The output of a micro servo: it takes torque from the last pinion, turns the steering horn and tells the sensor its angle. On its axis, Z 0 is the gear deck; mm.

From the top: 20-tooth horn, 3.8 across, M2 screw, above a case boss ending at Z 8.6; tip no higher than 13. Ball bearing, bore 4, Z 6.05 to 8.05, slid on from above. Pinion: module 0.2, 11 teeth, 20°, shift +0.4, 4.4 away toward -X, Z 3.65 to 5.93; reduce 3:1 in a room of radius 3.6. A wheel below that pinion, on the same pin, passes 1.31 from the axis up to Z 3.65. Bush, bore 2, Z -1.5 to 0.4. Sensor rotor, Z -2.92 to -1.57: D hole 1.5, flat 0.4 from the axis, facing +X at centre.

Two fixed posts, top Z 3.6, faces at X 0.2 beyond Y ±1.75, must stop it about 66° from centre. Stall: 0.211 N m. No hob below module 0.3. 1,500 a year.

Spline, wheel, stop and sensor key must keep their angles to each other, so they are one piece. The wheel is too fine for our hobs, so it is moulded from 16MnCr5 powder, sintered and case hardened; the fits are ground.

The wheel has 33 teeth, shifted -0.4 to keep the 4.4 mm centres, on a 2 mm face. At stall it takes 0.211 / 0.0033 = 64 N. It is cored 1.4 mm deep from below to save mass, except for a spoke that carries the stop pin. That pin, 1.4 mm thick at radius 2.2, meets the posts at 66° and bears 105 N.

The spline is 3.8 mm, so the bearing passes over it to a 3.995 mm journal and rests on a 4.6 mm shoulder. Below the wheel the stem is 2.3 mm, 0.16 mm clear of the passing wheel. It steps to 1.985 mm in the bush, then to the 1.5 mm key. The M2 thread is 4 mm deep; round it, the spline's root sees about 39 MPa in torsion.

The model, in build123d:

```python
"""Output gear. Spline, bearing journal, wheel, stop pin, stem and potentiometer key in one. Drawn at finished size: stock, which a blank keeps for grinding what fits, is 0 here."""

import math
from build123d import *

WIDTH = 8.2
TOP_H = 5.2
WALL = 0.5
ROOM_R = WIDTH / 2 - WALL
BOSS_H = 3.4
BOSS_Z = TOP_H + BOSS_H
STAGES = [(0.15, 10, 40, 0.6), (0.15, 12, 40, 0.6), (0.15, 12, 40, 0.6), (0.15, 12, 40, 1.1), (0.2, 11, 33, 2)]
PRESSURE_ANGLE, SHIFT = 20, 0.4
WHEEL_TOOTH = (1, 1.25)
BACKLASH, PINION_THINNING = [0.032, 0.032, 0.032, 0.024, 0.018], 0.012
LEVEL_GAPS = [0.15, 0.2, 0.2, 0.2, 0.25]
END_PLAY = 0.03
LEVELS = [sum(s[3] for s in STAGES[:k]) + sum(LEVEL_GAPS[:k + 1]) for k in range(len(STAGES))]
WHEEL_TOPS = [z + s[3] for z, s in zip(LEVELS, STAGES)]
RIM_W = 0.45
WEB_HUB_D = 2.8
SPLINE_D, SPLINE_ROOT, SPLINE_TEETH, SPLINE_LAND, SPLINE_L, SPLINE_LEAD = 3.8, 3.2, 20, 0.1, 2.9, 0.4
TIP_Z = BOSS_Z + SPLINE_L
HORN_THREAD, HORN_DEPTH, HORN_CORE, HORN_CORE_DEPTH, HORN_MOUTH = 2, 4, 1.6, 7, 2.3
STEM_D, JOURNAL_D, KEY_D, KEY_FLAT, KEY_L, KEY_LEAD = 2.3, 1.985, 1.5, 0.4, 1.7, 0.2
SHOULDER_D, CORING_H, STOP_BOSS_D = 4.6, 1.4, 1.7
STOP_D, STOP_L, STOP_RADIUS = 1.4, 0.9, 2.2  # the pin under the wheel meets a post 66 degrees either way
BEARING_BORE = 4
BEARING_W = 2
BEARING_Z = WHEEL_TOPS[4] + LEVEL_GAPS[0]
BEARING_JOURNAL = BEARING_BORE - 0.005
RELIEF_H = 0.1
FLANGE_T = 0.4
BUSH_L = 1.5
LEAD_IN = 0.3
BELOW = (Align.CENTER, Align.CENTER, Align.MAX)


def polar(radius, angle):
    return radius * math.cos(angle), radius * math.sin(angle)


def level(z):
    return Plane.XY.offset(z)


def teeth_outline(module, teeth, shift, tooth, thinning, gap_first=False):
    """Involute spur teeth with round roots; a tooth, or a gap, lies on +X."""
    alpha = math.radians(PRESSURE_ANGLE)
    pitch_r = module * teeth / 2
    base_r = pitch_r * math.cos(alpha)
    tip_r, root_r = pitch_r + module * (tooth[0] + shift), pitch_r - module * (tooth[1] - shift)
    foot_r = max(base_r, root_r + 0.3 * module)
    thickness = module * (math.pi / 2 + 2 * shift * math.tan(alpha)) - thinning
    step = 2 * math.pi / teeth

    def half(r):
        roll = math.acos(min(1, base_r / r))
        return thickness / (2 * pitch_r) + (math.tan(alpha) - alpha) - (math.tan(roll) - roll)

    with BuildSketch() as outline:
        with BuildLine():
            for k in range(teeth):
                mid = step * (k + 0.5 * gap_first)
                for side in (-1, 1):
                    ThreePointArc(*[polar(r, mid + side * half(r)) for r in (foot_r, (foot_r + tip_r) / 2, tip_r)])
                Line(polar(tip_r, mid - half(tip_r)), polar(tip_r, mid + half(tip_r)))
                ThreePointArc(polar(foot_r, mid + half(foot_r)), polar(root_r, mid + step / 2), polar(foot_r, mid + step - half(foot_r)))
        make_face()
    return outline.sketch


def wheel_outline(stage):
    """A gap faces the pinion that drives it."""
    module, _, teeth, _ = STAGES[stage]
    return teeth_outline(module, teeth, -SHIFT, WHEEL_TOOTH, BACKLASH[stage] - PINION_THINNING, gap_first=teeth % 2 == 0)


def rim_radius(stage):
    module, _, teeth, _ = STAGES[stage]
    return module * (teeth / 2 - WHEEL_TOOTH[1] - SHIFT) - RIM_W


def spline_outline():
    step = 2 * math.pi / SPLINE_TEETH
    tip, root = SPLINE_LAND / SPLINE_D, step / 2 - SPLINE_LAND / SPLINE_ROOT
    corners = [(SPLINE_ROOT, -root), (SPLINE_D, -tip), (SPLINE_D, tip), (SPLINE_ROOT, root)]
    with BuildSketch() as outline:
        Polygon(*[polar(d / 2, k * step + angle) for k in range(SPLINE_TEETH) for d, angle in corners], align=None)
    return outline.sketch


KEY_Z = -BUSH_L - KEY_L  # the stem's end, inside the potentiometer
THRUST_Z = FLANGE_T + 2 * END_PLAY  # the stem's shoulder, over the bush
JOURNAL_TOP = BEARING_Z + BEARING_W + RELIEF_H
stock = 0
threaded = True

# Moulded from steel powder like the other gears, and the stop pin with it
with BuildPart() as gear:
    extrude(level(JOURNAL_TOP) * spline_outline(), TIP_Z - JOURNAL_TOP, dir=(0, 0, 1))
    with BuildSketch(Plane.XZ):
        lead = SPLINE_D / 2 - SPLINE_LEAD
        Polygon((lead, TIP_Z), (lead + 1, TIP_Z - 1), (lead + 1, TIP_Z), align=None)
    revolve(axis=Axis.Z, mode=Mode.SUBTRACT)
    with BuildSketch(Plane.XZ):
        seat, journal, key = (diameter / 2 + stock for diameter in (BEARING_JOURNAL, JOURNAL_D, KEY_D))
        under, over = THRUST_Z - stock, BEARING_Z + stock
        Polygon((0, KEY_Z), (KEY_D / 2 - KEY_LEAD, KEY_Z), (key, KEY_Z + KEY_LEAD + stock), (key, -BUSH_L),
                (journal, LEAD_IN - BUSH_L), (journal, under), (STEM_D / 2, under),
                (STEM_D / 2, WHEEL_TOPS[4]), (SHOULDER_D / 2, WHEEL_TOPS[4]), (SHOULDER_D / 2, over), (seat, over),
                (seat, JOURNAL_TOP - RELIEF_H), (SPLINE_D / 2 + 0.02, JOURNAL_TOP), (0, JOURNAL_TOP), align=None)
    revolve(axis=Axis.Z)
    extrude(level(LEVELS[4]) * wheel_outline(4), STAGES[4][3], dir=(0, 0, 1))
    # The wheel is cored from below, but for a spoke that carries the stop pin
    with BuildSketch(level(LEVELS[4])) as coring:
        Circle(rim_radius(4))
        Circle(WEB_HUB_D / 2, mode=Mode.SUBTRACT)
        Rectangle(ROOM_R, STOP_BOSS_D, align=(Align.MIN, Align.CENTER), mode=Mode.SUBTRACT)
        fillet(coring.vertices().filter_by(lambda v: v.X > 0), LEAD_IN)
    extrude(amount=CORING_H, mode=Mode.SUBTRACT)
    # The key's flat, with a lead-in
    with BuildSketch(Plane.XZ):
        flat = KEY_FLAT + stock
        Polygon((KEY_FLAT - KEY_LEAD, KEY_Z), (STEM_D, KEY_Z), (STEM_D, -BUSH_L), (flat, -BUSH_L), (flat, KEY_Z + KEY_LEAD + stock), align=None)
    extrude(amount=STEM_D, both=True, mode=Mode.SUBTRACT)
    with Locations((STOP_RADIUS, 0, LEVELS[4])):
        Cylinder(STOP_D / 2, STOP_L, align=BELOW)
    with Locations((0, 0, TIP_Z)):
        Cylinder(HORN_CORE / 2, HORN_CORE_DEPTH, align=BELOW, mode=Mode.SUBTRACT)
        Cone(HORN_CORE / 2, HORN_MOUTH / 2, (HORN_MOUTH - HORN_CORE) / 2, align=BELOW, mode=Mode.SUBTRACT)
        if threaded:
            Cylinder(HORN_THREAD / 2, HORN_DEPTH, align=BELOW, mode=Mode.SUBTRACT)

result = gear.part
```
